This pin is the hinge of a sprung wheel arm under an indoor robot. The arm swings about 6 degrees each way, all day, 24 to 48 mm above floors that are mopped daily.

Measured from the joint's middle along the pin: the arm's two plain bushes, bored 10.04 mm, reach from 3 to 16.5 mm on each side. The bracket's two eyes, bored 10.00, reach from 16.6 to 25. The bracket is cut from flat bar that may come up to 0.4 mm wider in total.

The wheel stands outboard of the arm. With half the robot on one wheel, the joint sees 350 N across the pin and a tilting moment of 20 N·m along it.

The pin must go in from one side and come out again with simple hand tools. Two per robot, 400 a year.

Mop water rules out bare carbon steel, and the shape is pure lathe work, so I choose free-cutting stainless 303.

The shank is 9.97 mm: it slips into the 10.00 eyes and runs in the bushes with 0.07 mm of play. An eye carries 20,000/41.6 + 175 = 656 N, about 11 mm from the bush's middle. That makes 7,200 N·mm, or 74 MPa on a 10 mm round, which 303 bears easily.

A 14 mm head, 2.5 mm thick, stops the pin on one side. On the other, a groove of 8 mm diameter takes a DIN 6799 clip, which pulls off with pliers. The groove starts 50.5 mm from the head, so the clip still goes in on the widest 50.4 mm bracket. A tapered tip leads the pin through the four bores.

The part in CadQuery (millimetres):

```python
"""Pivot pin. Z = 0 is the underside of its head, 25 mm from the joint's middle; the shank points to -Z."""

import cadquery as cq

PIN_D = 10
PIN_LENGTH = 50

PIN_GRIP = PIN_LENGTH + 0.4  # the clevis from the widest flat bar
PIVOT_PIN = [(PIN_D / 2 - 0.6, -PIN_GRIP - 3.5), (PIN_D / 2 - 0.015, -PIN_GRIP - 2.5), (PIN_D / 2 - 0.015, 0), (7, 0), (7, 2), (6.5, 2.5)]
CLIP_GROOVE = (8, -PIN_GRIP - 1.15, -PIN_GRIP - 0.1)  # DIN 6799 8

pin = (
    cq.Workplane("XZ")
    .polyline([(0, PIVOT_PIN[0][1]), *PIVOT_PIN, (0, PIVOT_PIN[-1][1])])
    .close()
    .revolve(360, (0, 0), (0, 1))
)

groove = (
    cq.Workplane("XY", origin=(0, 0, CLIP_GROOVE[1]))
    .circle(PIN_D)
    .circle(CLIP_GROOVE[0] / 2)
    .extrude(CLIP_GROOVE[2] - CLIP_GROOVE[1])
)

result = pin.cut(groove)
```
